- Marks the tail of a toy quadcopter, by shape and by the glow of a lamp beneath it.
- Datum: centre of the front fixing pad on the canopy's roof; Y forward, Z up, mm.
- Fixing pads: two, 4.2 across, the second at Y −16, Z −2.7. A 1.4 thread-forming screw comes up through each and stands 3 out of it.
- Roof: 0.6 below the pads; curved to a radius of 260 lengthwise, with its crest at Y 36, and 57 across. It ends in a sloping skirt near Y −26. A brim round the skirt's foot reaches Y −29.5, with its top at Z −12.2.
- Lamp window: 5 across, at Y 15.
- Room: up to Z 20 for the carton; bumpers lie below Z −17.
- Load: the craft's 1.6 N if a child lifts it by the fin.
- 100,000 a year, used indoors and out.

The fin has to glow, so it is a hollow shell of tinted polycarbonate with 1 mm walls, set over the lamp window. PC passes the light and stands knocks.

It is 11.1 mm wide at its foot by the tail and 52 mm long, enough to cover the window and wrap over the end of the tail. The top rises toward the tail at 7°, so the shape points the way the craft flies. Its sides lean 6.5°, which also frees it from the injection mould.

The foot is cut to the roof's curve with a 0.1 mm gap, so the fin rests on its two bosses, about 3 mm across at the pads, and not on its edge. The screws come from inside, so no heads show. The bosses do: above their pilots they are solid and over 3 mm thick, under a 1 mm top that passes light, and they leave shadows and sink marks there. So the mould needs a fine spark-eroded texture on the fin's outside: it spreads the light and makes both less plain, though it won't remove them, and with sides that lean 6.5° the fin still comes free. Their pilots are 3.8 mm deep for 3 mm of screw.

The part in build123d (millimetres):

```python
"""Fin, drawn in the craft's coordinates: the brief's datum lies at Y -36, Z 59.6."""

import math
from build123d import *

DRAFT = 1  # degrees
SMALL_PILOT = 1.1
SMALL_BOSS = 3.4
SMALL_PILOT_DEPTH = 3.8
ARM_Z = 24  # well below the canopy: the solid under the roof is drawn down to here
CANOPY_Z = 46.5
CANOPY_TOP = 62
CANOPY_PLAN = [(0, 78), (7, 76.5), (12, 71.5), (16, 63), (20, 52), (23, 39), (25.5, 26), (28, 12), (29.5, -2), (29, -16), (27, -32), (25.5, -45), (22.5, -55), (16.5, -61.5), (8, -64.5), (0, -65.5)]
SKIRT_LEAN, SHOULDER_R, BRIM_W = 16, 3, 1.2  # a narrow brim runs round the foot of the skirt
CROWN_ACROSS, CROWN_ALONG = 57, 260  # radii of the roof
PANEL_PLAN, PANEL_ROUND, PANEL_LEAN = [(14.5, -4), (44, -75)], 7, 25  # the tail's roof is a sunk panel, whose edges run out at the shoulders
PANEL_Z, PANEL_DEPTH = (50, 63), 0.5
FIN_Y, FIN_W, FIN_Z, FIN_ROUND, FIN_LEAN, FIN_WALL = (-66.5, -13), 11.4, 48.5, 4.4, 6.5, 1
FIN_TOP, FIN_SLOPE, FIN_EDGE, FIN_GAP = 70.4, 7, 1.6, 0.1  # height over its tail end, and the fall toward the nose
FIN_SCREW_YS = (-36, -52)
FIN_PAD = (-1.9, 0.1)


def tan(degrees):
    return math.tan(math.radians(degrees))


def pillar(d, z0, z1, draft=DRAFT):
    """A boss or a hole on the Z axis: d across at z0, narrowing toward z1."""
    height, plane = abs(z1 - z0), Plane((0, 0, z0), x_dir=(1, 0, 0), z_dir=(0, 0, z1 - z0))
    if draft:
        return Solid.make_cone(d / 2, d / 2 - height * tan(draft), height, plane)
    return Solid.make_cylinder(d / 2, height, plane)


def both(half):
    return -half, half


def lying(face, z, way=1):
    """The face at height z, to be extruded up (1) or down (-1)."""
    face = face.moved(Location((0, 0, z)))
    return face if face.normal_at().Z * way > 0 else -face


def oblong(xs, ys, radius=0):
    """A rectangle between two x and two y, with round corners if a radius is given."""
    with BuildSketch() as outline:
        with Locations((sum(xs) / 2, sum(ys) / 2)):
            Rectangle(max(xs) - min(xs), max(ys) - min(ys))
        if radius:
            fillet(outline.vertices(), radius)
    return outline.face()


def mirrored(points):
    """The right half of an outline, followed by its left half."""
    return [*points, *((-x, y) for x, y in reversed(points) if x)]


def roof_z(y):
    """Height of the canopy's roof on the centre line."""
    return CANOPY_TOP - CROWN_ALONG + math.sqrt(CROWN_ALONG**2 - y**2)


def under_roof(rise):
    """All that lies under the roof, when this is raised by so much."""
    hinge = Axis((0, 0, CANOPY_TOP - CROWN_ALONG), (1, 0, 0))
    crown = [Vector(0, CANOPY_TOP - CROWN_ACROSS) + Vector(0, CROWN_ACROSS + rise).rotate(Axis.Z, angle) for angle in range(-48, 49, 8)]
    with BuildPart() as roof:
        with BuildSketch(Plane.XZ, mode=Mode.PRIVATE) as section:
            with BuildLine():
                Spline(crown)
                Polyline(crown[-1], *((end.X, ARM_Z) for end in (crown[-1], crown[0])), crown[0])
            make_face()
        revolve(section.sketch.rotate(hinge, -22), axis=hinge, revolution_arc=44)
    return roof.part


def canopy_outline(z, inset):
    loop = [Vector(x, y, z) for x, y in mirrored(CANOPY_PLAN)]
    inward = [(after - before).normalized().rotate(Axis.Z, -90) for before, after in zip(loop[-1:] + loop, loop[1:] + loop[:1])]
    steps = [0]
    for a, b in zip(loop, loop[1:] + loop[:1]):
        steps.append(steps[-1] + (b - a).length)
    return Face(Wire([Edge.make_spline([p + n * inset for p, n in zip(loop, inward)], periodic=True, parameters=steps)]))


def sunk_panel(inset):
    """What the panel takes from the roof, outside or so far inside it."""
    with BuildPart() as panel:
        with BuildSketch(Plane((0, 0, PANEL_Z[1]), x_dir=(-1, 0, 0), z_dir=(0, 0, -1))) as outline:
            Polygon(*mirrored(PANEL_PLAN)[::-1], align=None)
            fillet(outline.vertices(), PANEL_ROUND)
            if inset:
                offset(amount=inset / math.cos(math.radians(PANEL_LEAN)))
        extrude(amount=PANEL_Z[1] - PANEL_Z[0], taper=PANEL_LEAN)
        add(under_roof(-inset - PANEL_DEPTH), mode=Mode.SUBTRACT)
    return panel.part


def canopy_body(inset):
    """The canopy's outside, or the room that lies so far inside it."""
    foot = BRIM_W + inset / math.cos(math.radians(SKIRT_LEAN))
    with BuildPart() as body:
        loft([canopy_outline(z, foot + (z - CANOPY_Z) * tan(SKIRT_LEAN)) for z in (CANOPY_Z - abs(inset), CANOPY_TOP + 1)], ruled=True)
        add(under_roof(-inset), mode=Mode.INTERSECT)
        fillet(body.faces().sort_by(Axis.Z)[-1].edges(), SHOULDER_R - inset)
        add(sunk_panel(inset), mode=Mode.SUBTRACT)
    return body.part


def fin_body(inset):
    """The fin's outside, or the room that lies so far inside it."""
    top = Plane((0, FIN_Y[0], FIN_TOP - inset), z_dir=(0, tan(FIN_SLOPE), 1))
    with BuildPart() as body:
        outline = oblong(both(FIN_W / 2 - inset), (FIN_Y[0] + inset, FIN_Y[1] - inset), FIN_ROUND - inset)
        extrude(lying(outline, FIN_Z), FIN_TOP + 1 - FIN_Z, taper=FIN_LEAN)
        split(bisect_by=top, keep=Keep.BOTTOM)
        fillet(body.faces().sort_by(Axis.Z)[-1].edges(), FIN_EDGE - inset)
    return body.part


with BuildPart() as room:
    add(fin_body(FIN_WALL))
    # two bosses take the screws
    for y in FIN_SCREW_YS:
        with Locations((0, y)):
            add(pillar(SMALL_BOSS, FIN_TOP, roof_z(y) + FIN_PAD[1]), mode=Mode.SUBTRACT)
with BuildPart() as fin:
    add(fin_body(0))
    add(room.part, mode=Mode.SUBTRACT)
    with Locations((0, 0, FIN_GAP)):
        add(canopy_body(0), mode=Mode.SUBTRACT)
    for y in FIN_SCREW_YS:
        with Locations((0, y, roof_z(y) + FIN_PAD[1])):
            add(pillar(SMALL_PILOT, 0, SMALL_PILOT_DEPTH, 0), mode=Mode.SUBTRACT)

result = fin.part
```
